At the tip of a triangular combat robot, four frame rails have to be joined to one boom that carries the blades. Datum: on the centreline at the frame's underside, in the plane of this part's inner face; x forward, z up.

- Two steel rails on each side, at z = 0 to 15 and z = 75 to 90. Their outer faces run at 39° to the centreline and would cross x = 0 at 40.2 mm either side of it. The rails stop 5.7 mm short of that, measured along the slant.
- The boom is a steel tube, 40 wide and 20 high, butted on the front with its centre at z = 53. It needs 4 mm all round for its weld.
- A blow brings up to 152 N m in plan to the boom's root, and up to 66 N m to each side's pair of rails.
- One is needed a year.

One bent plate can do the whole job: a flat front for the boom, and an ear on each side lying against the rails' outer faces. It is S235, so it welds to both.

The plate is 90 mm high, from the frame's underside to its top, so each ear catches the upper and the lower rail. At a fold, 66 N m gives a mean of 66,000 / (90 × 5² / 6) = 176 MPa with 5 mm of steel, against a yield of 235. At 4 mm it would be 275 MPa. The front carries more: up to half of the boom's 152 N m, 76, goes to each side, a mean of 76,000 / 375 = 203 MPa. That is still under yield, but it enters over only the 28 mm height of the boom and its weld, so the stress there is well above the mean. Peaks beside the rails and beside the boom's weld are to be tested.

The ears are bent back 51° with an inside radius of 5 mm, equal to the thickness. They are 20 mm long and overlap the rails by 14 mm, and the rails end before the curve begins. Between the bends the front stays flat over 75 mm, which holds the boom and its weld, 48 mm together.

The blank is a plain rectangle, laser-cut and bent twice on the brake.

The model, in FreeCAD:

```python
"""Nose plate. Its ears lie on the outer faces of the four slant rails."""

from math import cos, radians, sin, tan

import FreeCAD as App
import Part
from FreeCAD import Vector

WIDTH, TOP, BOTTOM = 440, 48, -42
SHOULDER, NOSE = 78, 305
SLANT = 39
NOSE_T, NOSE_BEND, EAR = 5, 5, 20
NOSE_HALF = WIDTH / 2 - (NOSE - NOSE_T - SHOULDER) * tan(radians(SLANT))


def polar(radius, angle):
    return Vector(radius * cos(radians(angle)), radius * sin(radians(angle)), 0)


def flip(point):
    return Vector(point.x, -point.y, point.z)


ear = polar(EAR, 180 - SLANT)
turn = 90 - SLANT
bend_centre = Vector(-NOSE_BEND, NOSE_HALF - NOSE_BEND * tan(radians(turn / 2)), 0)


def bent_line(distance):
    """Edges and upper end of the bent line at a distance outside the inner face."""
    radius = NOSE_BEND + distance
    a, b, c = [bend_centre + polar(radius, angle) for angle in (0, turn / 2, turn)]
    end = Vector(0, NOSE_HALF, 0) + ear + polar(distance, turn)
    edges = [
        Part.LineSegment(flip(end), flip(c)).toShape(),
        Part.Arc(flip(c), flip(b), flip(a)).toShape(),
        Part.LineSegment(flip(a), a).toShape(),
        Part.Arc(a, b, c).toShape(),
        Part.LineSegment(c, end).toShape(),
    ]
    return edges, end


inner, inner_end = bent_line(0)
outer, outer_end = bent_line(NOSE_T)
ends = [
    Part.LineSegment(inner_end, outer_end).toShape(),
    Part.LineSegment(flip(inner_end), flip(outer_end)).toShape(),
]
profile = Part.Wire(Part.sortEdges(inner + outer + ends)[0])
plate = Part.Face(profile).extrude(Vector(0, 0, TOP - BOTTOM))

result = plate
Part.show(result)
```
